- Keeps the heat of an electric flask heater inside, and passes the flask's weight on to a steel pan.
- Datum: centre of the heater's bowl, mm.
- Inside: a heating cord on a half-sphere, outer radius 71. Its back is at about 425 °C with a boiling flask, at 500 °C at most with any flask, and at about 550 °C if left on empty. A Ø3 sensor bulb lies on it.
- Above: a soft rim, underside 9 above the centre, reaching out to radius 88. It needs backing, as a lip presses on it.
- Outside: the pan will be made to fit, inner radius 100 at most. With a boiling flask the pan is at about 135 °C, and no more than 55 W should get through.
- Leads pass through near the rim, and out by two ceramic bushes in the pan's wall, level with the centre; their Ø15 collars stand about 3 inside the pan. Load 30 N. Spills must be able to run through to the pan.
- 4,000 a year.

Rigid moulded insulation would need pockets for bulb and leads. A needled silicate-fibre blanket, good for 1100 °C, lets the bulb bed in and the leads be pushed through. Being porous, it lets spills pass, though it stays wet for a while.

Thickness follows from the loss. With 0.08 W/m·K and 290 K between bulb and pan, 20 mm gives 2π × 0.08 × 290/(1/0.071 − 1/0.091) = 47 W. Ten millimetres would give 84 W.

So the shape is a half-sphere from a radius of 71 to 91 mm, continued straight up by 9 mm to back the soft rim, which it outreaches by 3 mm. That part adds 2π × 0.08 × 0.009 × 290/ln(91/71) = 5 W, which makes 52 W in all. The load is slight: 30 N over the flask's footprint is about 2 kPa.

A flat disc with darts is pressed cold over a former and trimmed with a knife. One thickness throughout means no other tooling.

CAD program (OpenSCAD, mm):

```openscad
// Insulation. Soft, porous blanket packed between element and pan; the bulb and the bushes bed into it, and the leads are pushed through
// Heights are above the bench the heater stands on; the bowl's centre, the brief's datum, is at NEST_Z = 179.9.

$fn = 180;

HEIGHT = 198;
LIP_DEPTH = 8;
FLASK_D = 131;
NEST_DEPTH = 77;
RIB_H = 1;
KNIT = 2;
NEST_R = FLASK_D / 2 + 0.5 + RIB_H;
NIP = 0.9;  // of the lip in the soft brim
BRIM_Z = HEIGHT - LIP_DEPTH + NIP;
NEST_Z = BRIM_Z - NEST_DEPTH + NEST_R - RIB_H;  // centre of the bowl
CORD_D = 2;
BED_R = NEST_R + KNIT + CORD_D;
BLANKET = 20;
PAN_R = BED_R + BLANKET;

// Half section of all that lies within this radius of the bowl's centre, and straight above it.
module bowl_form(radius, top) {
    steps = $fn / 4;
    arc = [for (i = [0:steps])
        let (a = -90 + 90 * i / steps)
        [radius * cos(a), NEST_Z + radius * sin(a)]];
    polygon(concat(arc, [[radius, top], [0, top]]));
}

rotate_extrude()
    difference() {
        bowl_form(PAN_R, BRIM_Z - KNIT);
        bowl_form(BED_R, BRIM_Z);
    }
```
